We need the body that a desktop stapler stands on. Measure x from the rear end of the foot and z from the desk.

- Below: a soft foot tray, 1.8 mm thick in its floor. Its inside outline is 151.3 x 35.8 mm from x = 1.1, with corner radii of 6.9 mm at the rear and 17.4 mm at the nose. The body stands in it.
- Above, on a flat at z = 9.5: a hinge bracket, held by 3 mm rivets at x = 20 and 46 on the centre line and aimed by 2.4 mm pegs at (17, 5) and (49, −5).
- Also on that flat: a 27.5 mm anvil disc at x = 129. Its 4.5 mm stud passes through and slides. Two 3 mm pips, 0.9 mm long, locate it 9.7 mm ahead of and behind the stud.

Stapling presses 300 N down on the disc. Dry office use; 300,000 a year.

The body has to carry 300 N on its top and hold the hinge in line with the anvil, so I make both seats one surface.

It is a shell of 1.21 mm DC01, drawn, trimmed and painted. At this volume a press tool pays, and sheet is lighter than a casting. The skirt runs all the way round and stiffens the deck. It stands on the tray's floor at z = 1.8, so the shell is 7.7 mm high.

Between skirt and deck the wall turns in over a 2 mm shoulder, then a 0.8 mm hollow, and rounds into the deck. That leaves a flat about 23.7 mm wide, which the disc overhangs by about 1.9 mm a side.

All holes are pierced after the draw, so that drawing cannot shift them. The stud gets 4.7 mm to slide in, the pips 3.4 mm so that they drop in after a turn, the rivets 3.1 mm, and the bracket's pegs 2.54 mm, a close fit once painted.

The model, in FreeCAD:

```python
"""Base."""

import FreeCAD as App
import Part
from FreeCAD import Vector
from math import cos, radians, sin

BASE_T = 1.21
RIVET_PLAY = 0.1
LENGTH, WIDTH, REAR_R, NOSE_R = 153.5, 38, 8, 18.5
SOLE_T, SOLE_WALL = 1.8, 1.1
SKIRT_Z, DECK_Z = 4.5, 9.5
OGEE = [(2, 85), (-0.8, -65)]  # radius and turn of the shoulder, then of the hollow above it
RIVET_D, RIVET_XS = 3, (20, 46)
DOWELS = [(17, 5), (49, -5)]
DOWEL_D = 2.4
DOWEL_PLAY = 0.14
ANVIL_X = 129
PIP_X = 9.7
PIP_HOLE = 3.4
STUD_HOLE = 4.7
SIDES = (1, -1)


def plan(inset, z=0):
    """Outline of sole and base."""
    rear, nose, side = inset, LENGTH - inset, WIDTH / 2 - inset
    rear_r, nose_r = REAR_R - inset, NOSE_R - inset
    corners = [
        (nose - nose_r, nose_r - side, nose_r, -90),
        (nose - nose_r, side - nose_r, nose_r, 0),
        (rear + rear_r, side - rear_r, rear_r, 90),
        (rear + rear_r, rear_r - side, rear_r, 180),
    ]
    start = Vector(LENGTH / 2, -side, z)
    edges, last = [], start
    for x, y, r, angle in corners:
        a, b, c = [
            Vector(x + r * cos(radians(angle + t)), y + r * sin(radians(angle + t)), z)
            for t in (0, 45, 90)
        ]
        edges += [Part.LineSegment(last, a).toShape(), Part.Arc(a, b, c).toShape()]
        last = c
    edges.append(Part.LineSegment(last, start).toShape())
    return Part.Wire(edges)


def along_arc(start, r, heading, turn):
    """Point reached from start on an arc in the YZ plane, after so much turn."""
    chord = 2 * r * sin(radians(turn / 2))
    slope = radians(heading - turn / 2)
    return start + Vector(0, chord * cos(slope), chord * sin(slope))


def base_form(under, z0=SOLE_T):
    """All that lies within the base's outer skin, or within a skin so far under it."""
    skirt, deck, flat = SOLE_WALL + under, DECK_Z - under, REAR_R - 0.3
    x, y = LENGTH / 2, -WIDTH / 2
    foot = Vector(x, y + skirt, z0)
    point, heading = Vector(x, y + skirt, SKIRT_Z), 90
    edges = [Part.LineSegment(foot, point).toShape()]
    arcs = [(r - under, turn) for r, turn in OGEE]
    for r, turn in arcs:
        end = along_arc(point, r, heading, turn)
        edges.append(Part.Arc(point, along_arc(point, r, heading, turn / 2), end).toShape())
        point = end
        heading -= turn
    r = (deck - point.z) / (1 - cos(radians(heading)))
    end = along_arc(point, r, heading, heading)
    edges.append(Part.Arc(point, along_arc(point, r, heading, heading / 2), end).toShape())
    inner_top, inner_foot = Vector(x, y + flat, deck), Vector(x, y + flat, z0)
    edges += [
        Part.LineSegment(end, inner_top).toShape(),
        Part.LineSegment(inner_top, inner_foot).toShape(),
        Part.LineSegment(inner_foot, foot).toShape(),
    ]
    rim = plan(0).makePipeShell([Part.Wire(edges)], True, False)
    core = Part.Face(plan(flat, z0)).extrude(Vector(0, 0, deck - z0))
    return rim.fuse(core).removeSplitter()


DECK_HOLES = [(ANVIL_X, 0, STUD_HOLE), *((ANVIL_X + s * PIP_X, 0, PIP_HOLE) for s in SIDES),
              *((x, 0, RIVET_D + RIVET_PLAY) for x in RIVET_XS), *((x, y, DOWEL_D + DOWEL_PLAY) for x, y in DOWELS)]

base = base_form(0).cut(base_form(BASE_T, 0))
for x, y, d in DECK_HOLES:
    base = base.cut(Part.makeCylinder(d / 2, DECK_Z, Vector(x, y, 0)))

result = base.removeSplitter()
Part.show(result)
```
